Two charging strips must pass through the rear cover of a delivery robot without touching each other or anything live behind. Datum: the middle of the cover's window, on its outer face.
- Window: 76 × 36 mm, corner radius 6, in a 3 mm plastic wall.
- Strips: 60 × 10 × 3 mm, level, one 8 mm above the middle and one 8 mm below. Each has M3 countersunk screws 22 mm to either side of the middle.
- The strips carry 29.4 V and 7 A. The dock presses each inward with 20 N.
- Behind the wall, sensors leave 47 mm to each side of the middle.
- Wiped daily with disinfectant.
- 120 a year.

This is an insulator with a step in it, needed 120 times a year. Printing it from nylon powder avoids a mould, and PA12 insulates the two strips.

The front part fills the window with 0.3 mm to spare all round and stands 1 mm proud of the cover, so the strips lie clear of the wall. Behind the wall a flange, 86 × 46 × 2.5 mm, laps the window by 5 mm on every side. It is bonded there. The dock pushes the block away from the wall, but 40 N on some 1,200 mm² of adhesive is only 0.03 MPa. The flange ends 43 mm from the middle, clear of the sensors.

Four 3.4 mm holes take the strips' screws right through to nuts, so no thread in plastic carries the contacts.

The part in CadQuery (millimetres):

```python
"""Contact block. Carries the two charging contacts through the rear cover"""

import cadquery as cq

WALL = 3  # formed ABS
CHARGE_WINDOW = (76, 36)
CONTACT_PITCH = 16
CONTACT_HOLES = 44
CLEAR = {3: 3.4, 4: 4.5, 5: 5.5, 6: 6.6, 8: 9}

flange = (
    cq.Workplane("XY", origin=(0, 0, -WALL - 2.5))
    .rect(CHARGE_WINDOW[0] + 10, CHARGE_WINDOW[1] + 10)
    .extrude(2.5)
    .edges("|Z")
    .fillet(8)
)

plug = (
    cq.Workplane("XY", origin=(0, 0, -WALL))
    .rect(CHARGE_WINDOW[0] - 0.6, CHARGE_WINDOW[1] - 0.6)
    .extrude(WALL + 1)
    .edges("|Z")
    .fillet(5.7)
)

block = (
    flange.union(plug)
    .faces(">Z")
    .workplane(origin=(0, 0, 0))
    .rarray(CONTACT_HOLES, CONTACT_PITCH, 2, 2)
    .hole(CLEAR[3])
)

result = block
```
